A router table's fence slides on a rail along each side of the worktop. Please design the piece that ties a rail to the worktop's underside. Datum: the underside, and the rail's inner face, which stands 1 mm outside the worktop's edge. The worktop has M6 threads, 14 mm deep, 18 mm inboard of that face, at 0 and ±115 mm along it. The rail's wall is 3.5 mm thick and ends 30 mm below the underside. It has holes for M6 x 10 screws 17 mm down, at ±30 and ±90 mm, put in from outside. The user may push the rail outwards with 150 N, 38 mm above the datum. Two per table, 3,000 a year; expect damp.

Two faces at right angles call for an angle section. I saw 40 x 30 x 6 mm S235 angle to 270 mm, drill it and coat it black.

The 40 mm leg lies under the worktop with three 6.6 mm clearance holes. The 30 mm leg ends level with the rail's lower edge and has four M6 threads. The rail screws reach 10 - 3.5 = 6.5 mm, so they use the full 6 mm thickness and need no nuts behind.

The push bends the corner with 150 x 41 = 6150 Nmm. Over the 270 mm length the section modulus is 270 x 6² / 6 = 1620 mm³, so the stress is about 4 MPa. The length also covers the outer worktop screws at ±115 mm with 20 mm to spare.

The model, in CadQuery:

```python
"""Rail bracket, drawn upside down: z runs down from the worktop's underside, x inboard from the rail's inner face."""

import cadquery as cq

CLEAR = {3: 3.4, 4: 4.5, 5: 5.5, 6: 6.6, 8: 9}  # clearance holes
ANGLE_L, ANGLE_W, ANGLE_H, ANGLE_T = 270, 40, 30, 6
ANGLE_HOLES, ANGLE_HOLE_X, ANGLE_HOLE_Z = (-115, 0, 115), 18, 17
SIDE_HOLES = (-90, -30, 30, 90)

bracket = (
    cq.Workplane("XZ")
    .polyline(
        [
            (0, 0),
            (ANGLE_W, 0),
            (ANGLE_W, ANGLE_T),
            (ANGLE_T, ANGLE_T),
            (ANGLE_T, ANGLE_H),
            (0, ANGLE_H),
        ]
    )
    .close()
    .extrude(ANGLE_L / 2, both=True)
    .copyWorkplane(cq.Workplane("XY", origin=(0, 0, ANGLE_T)))
    .pushPoints([(ANGLE_HOLE_X, y) for y in ANGLE_HOLES])
    .hole(CLEAR[6])
    .copyWorkplane(cq.Workplane("YZ", origin=(ANGLE_T, 0, 0)))
    .pushPoints([(y, ANGLE_HOLE_Z) for y in SIDE_HOLES])
    .hole(6)
)

result = bracket
```
